A plastic window pane, 6 mm thick, must be held against the inside of a steel sheet along each long edge, and this part spreads the force of four M5 nuts over one such edge. With the edge's middle as datum, the studs stand at ±127.7 and ±383 mm, 12.5 mm from both the window opening and the pane's edge, and reach 10 mm beyond the pane; the opening is 846 mm long. A person leaning on the window from outside pushes up to 100 N onto each edge, at worst midway between two studs, coolant mist gets at it, and 120 are needed a year.

Between studs this is a small beam: 100 N in the middle of 255 mm gives 100 × 255 / 4 = 6,375 N mm, taken as simply supported. A flat strip of S235, 25 × 3 mm, has a section modulus of 37.5 mm³ and sees 170 MPa, below its 235 MPa yield. On the same sum 2 mm would reach 383 MPa.

The 25 mm width fills the band from the opening to the pane's edge, so nothing shows in the window. The length equals the opening's 846 mm. With 3 mm of strip and a 4.7 mm nut, the stud's 10 mm is enough.

The laser cuts the outline and four 5.5 mm holes in one go, and no fold is needed. Corners are rounded to 3 mm for hands and for the powder coat, which keeps off rust.

CAD program (OpenSCAD, mm):

```openscad
// Bay clamp strip.

$fn = 96;

eps = 0.01;
clear_5 = 5.5;

// Bay window
long = 846;
studs = 4;

strip_w = 25;
strip_t = 3;
corner_r = 3;

function stud_row() = [for (k = [0 : studs - 1]) (long - 80) * (k / (studs - 1) - 0.5)];

// A rectangle with round corners, from z0 to z1.
module slab(w, h, r, z0, z1) {
    translate([0, 0, z0])
        linear_extrude(z1 - z0)
            offset(r)
                square([w - 2 * r, h - 2 * r], center = true);
}

// Cut holes in the face.
module pierce(d, at, t) {
    for (x = at)
        translate([x, 0, -t - eps])
            cylinder(d = d, h = t + 2 * eps);
}

module clamp_strip() {
    difference() {
        slab(long, strip_w, corner_r, -strip_t, 0);
        pierce(clear_5, stud_row(), strip_t);
    }
}

clamp_strip();
```
